One bar across the three poles of a 600 V breaker, 38.1 mm apart, must release the latch when any pole overloads or short-circuits; 1,500 are needed a year. From its axis, it turns in 6.3 mm bores between walls 107 mm apart and carries a hard steel blade, 5 × 1.52 mm, whose end lies 18 mm toward the line end, takes 20 N from the latch and must rise more than 1 mm to free it. In each pole, a bimetal 7 mm wide, 8.3 mm beside the pole's centre, 5.7 mm toward the line end and reaching 17 mm up, bends toward the load end and needs an adjustable gap, and an armature, 18 mm below the axis, swings from 16 to 11 mm on the load side; a return spring of 5.5 mm bore pushes from the line side at 10 mm below the axis, in the middle pole.

The bar spans all three phases, so it must insulate between them: BMC, compression moulded round the blade. Two notches in the blade's edges key it in the moulding.

The shaft is 6 mm thick and 106.4 mm long, which leaves 0.3 mm at each end. Everything else is placed so that both triggers turn it the same way, lifting the blade.

- **Overload:** above the shaft, a boss in each pole has an M4 hole through 7 mm of plastic, 13 mm up. A screw in it sets the gap to the bimetal.
- **Short circuit:** below the shaft, a flat arm in each pole carries a nub that reaches 12.6 mm toward the load end. The armature, coming to 11 mm, turns the bar about 5°, and the blade's end rises 18 × sin 5° = 1.6 mm.
- **Return:** a 4.6 mm peg on the middle arm centres the spring.

The part in build123d (millimetres):

```python
"""Trip bar. The bimetals push its screws above the shaft, the armatures its nubs below; either lifts the blade."""

from build123d import *

SHEET = 1.52
CUT = Mode.SUBTRACT
SIDES = (1, -1)
LENGTH = 490
PITCH = 38.1
SPLIT = 76
POLES = (PITCH, 0, -PITCH)
TRIP_BAR = (192, SPLIT)
NOSE_X = 174
LATCH_SPRING_Z = 66
NUB = (12.6, -20)
BLADE_W = 5
CALIBRATION_Y = 8.3
CALIBRATION_Z = 89
CALIBRATION_BOSS = 3.5


def block(xs, ys, z0, z1, mode=Mode.ADD, taper=0, r=0):
    """A rectangle at z0, drawn to z1."""
    with BuildSketch(Plane.XY.offset(z0)) as plan:
        with Locations((sum(xs) / 2, sum(ys) / 2)):
            Rectangle(abs(xs[1] - xs[0]), abs(ys[1] - ys[0]))
        if r:
            fillet(plan.vertices(), r)
    extrude(plan.sketch, z1 - z0, taper=taper, mode=mode)


def span(middle, size):
    return middle - size / 2, middle + size / 2


def rounds(points, d, z0, z1, mode=Mode.ADD, taper=0, plane=Plane.XY):
    """Circles at z0 above a plane, drawn to z1."""
    with BuildSketch(plane.offset(z0)) as plan:
        with Locations(*points):
            Circle(d / 2)
    extrude(plan.sketch, z1 - z0, taper=taper, mode=mode)


def holes(points, d, plane=Plane.XY):
    rounds(points, d, -LENGTH, LENGTH, CUT, plane=plane)


def grid(xs, ys):
    return [(x, y) for x in xs for y in ys]


CENTRE = [(0, 0)]


def make_blade(stock=0):
    """The trip bar's hard latch face; the notches key it in the moulding."""
    with BuildPart() as blade:
        block(span(0, BLADE_W), span(0, SHEET), NOSE_X - TRIP_BAR[0] - stock, 2)
        holes(grid(span(0, BLADE_W), [-1]), 1.6, Plane.XZ)
    return blade.part


tapped = True

screws = [(x + CALIBRATION_Y, CALIBRATION_Z - SPLIT) for x in POLES]
with BuildPart() as bar:  # z points to the load end, y up from the shaft
    rounds(CENTRE, 6, -53.2, 53.2, plane=Plane.YZ)
    for s in SIDES:
        for x in POLES:
            block(span(x, 10), (NUB[1] - 3.5, 2), 0, s * 1.5, taper=1, r=2)
        for x, y in screws:
            block(span(x, 8.5), (-1, y + 4.5), 0, s * CALIBRATION_BOSS, taper=1, r=2)
        block((-BLADE_W, CALIBRATION_Y), span(0, 6.4), 0, s * 4, taper=1)
    rounds(grid(POLES, [NUB[1]]), 5, 1.5, NUB[0], taper=1)
    rounds([(0, LATCH_SPRING_Z - SPLIT)], 4.6, -1.5, -5, taper=1)
    add(make_blade(), mode=CUT)
    if tapped:
        holes(screws, 4)

result = bar.part
```
